The robot's head is turned by one gearmotor and nodded by another. On each motor's shaft sits a pinion that must slip at 1.1 N·m when somebody forces the head. You design the hub between shaft and pinion; two a robot, 2,000 a year.

- Shaft: 6 mm, with a flat 2.5 mm from its axis. The shorter one stands 14 mm out of its motor, with the flat on its last 11 mm; the first 4 mm pass through the sheet that carries the motor.
- Pinion: brass, 8 mm wide, bore 10, root circle 17.5. It turns on the hub when it slips.
- The wheel it drives has tips that pass 9.15 mm from the shaft's axis. Its teeth are 7 mm wide, from 4 mm short of the shaft's end to 3 mm beyond it.
- Outside the pinion, in this order: a friction plate 2 mm thick, with an 8.2 mm bore and a flat 3.1 mm from the axis, which must turn with the hub; disc springs, 2.25 mm high when set; an M8 lock nut, 9.2 mm tall.

The springs clamp with about 400 N. Dry, indoors.

One turned piece can be shaft coupling, pinion bearing and clutch bolt at once. Free-cutting steel suits it: it threads cleanly, and brass runs well on it.

From the motor outward come a flange, a journal and a threaded end. The flange is 17 mm across, just inside the pinion's root circle, so it grips solid metal and clears the wheel's tips by 0.65. It is 5 mm thick, which gives room for an M3 set screw on to the shaft's flat.

The journal is 9.95 mm and ends 0.4 short of the pinion's outer face. Without that step back, the plate would clamp the hub's shoulder and the pinion would run loose.

The end is M8 with a flat 3 mm from the axis, which drives the plate. At 28 mm overall, 1.5 mm of thread shows beyond the nut.

The 6 mm bore is 9.5 deep and blind: the hub seats on the shaft's end, which sets the pinion's position. The pinion then stands 0.5 mm past the wheel's teeth on each side, and on the shorter shaft the flange clears the motor's sheet by 0.5.

CAD program (build123d, mm):

```python
"""Pinion hub. For a 6 mm shaft with a flat; its end is threaded M8, and its own flat drives the clutch plate."""

import math
from build123d import *

M3 = 3
LEAD_IN = 0.4
B688 = (8, 16, 5, 10.6)
PINION_WIDE = 8
PINION_BORE = 6
SLIP_FLANGE_D, SLIP_FLANGE, SLIP_BORE, SLIP_LONG, SLIP_SOCKET = 17, 5, 10, 28, 9.5  # the hub on which the pan and tilt pinions can slip; it seats on the end of the shaft
SHAFT_FLAT = 3


def tan(degrees):
    return math.tan(math.radians(degrees))


def slab(x0, x1, y0, y1, z0, z1):
    return Solid.make_box(x1 - x0, y1 - y0, z1 - z0, Plane((x0, y0, z0)))


def rod(at, way, d, long, draft=0.0):
    """A round bar from a point along a direction, which widens by its draft."""
    plane = Plane(at, z_dir=way)
    return Solid.make_cone(d / 2, d / 2 + long * tan(draft), long, plane) if draft else Solid.make_cylinder(d / 2, long, plane)


X = Vector(1, 0, 0)
Z = Vector(0, 0, 1)
CUT = Mode.SUBTRACT


def bore(d, points, way=Z, deep=14):
    """Holes in the part that is being built, each with its middle at a point."""
    add([rod(Vector(p) - way * deep / 2, way, d, deep) for p in points], mode=CUT)


def contour(start, lands, inside=False):
    """Radius and z along a turned piece's outside or bore, from its lands (diameter, end), with a lead-in on each open corner."""
    metal = -1 if inside else 1
    points = []
    for k, (d, end) in enumerate(lands):
        r, begin = d / 2, lands[k - 1][1] if k else start
        before, after = [lands[j][0] / 2 if 0 <= j < len(lands) else r - 9 * metal for j in (k - 1, k + 1)]
        leads = [min(LEAD_IN, (r - other) * metal) if d and (r - other) * metal > 0 else 0 for other in (before, after)]
        points += [(r - leads[0] * metal, begin), (r, begin + leads[0]), (r, end - leads[1]), (r - leads[1] * metal, end)]
    return list(dict.fromkeys((round(r, 3), round(z, 3)) for r, z in points))


def turned(start, outside, inside=None):
    with BuildPart() as piece:
        with BuildSketch(Plane.XZ):
            Polygon(*contour(start, outside), *contour(start, inside or [(0, outside[-1][1])], True)[::-1], align=None)
        revolve(axis=Axis.Z)
    return piece.part


SLIP_SEAT = SLIP_FLANGE + PINION_WIDE  # where the clutch plate lies on the pinion
SLIP_HUB = (0, [(SLIP_FLANGE_D, SLIP_FLANGE), (SLIP_BORE - 0.05, SLIP_SEAT - 0.4), (B688[0], SLIP_LONG)], [(PINION_BORE, SLIP_SOCKET), (0, SLIP_LONG)])
SLIP_FLAT_END = SLIP_SEAT - 0.3

with BuildPart() as hub:
    add(turned(*SLIP_HUB))
    add(slab(SHAFT_FLAT, 10, -10, 10, SLIP_FLAT_END, SLIP_LONG + 1), mode=CUT)
    bore(M3, [(SLIP_FLANGE_D / 2 - 2.5, 0, SLIP_FLANGE / 2)], X, 8)

result = hub.part
```
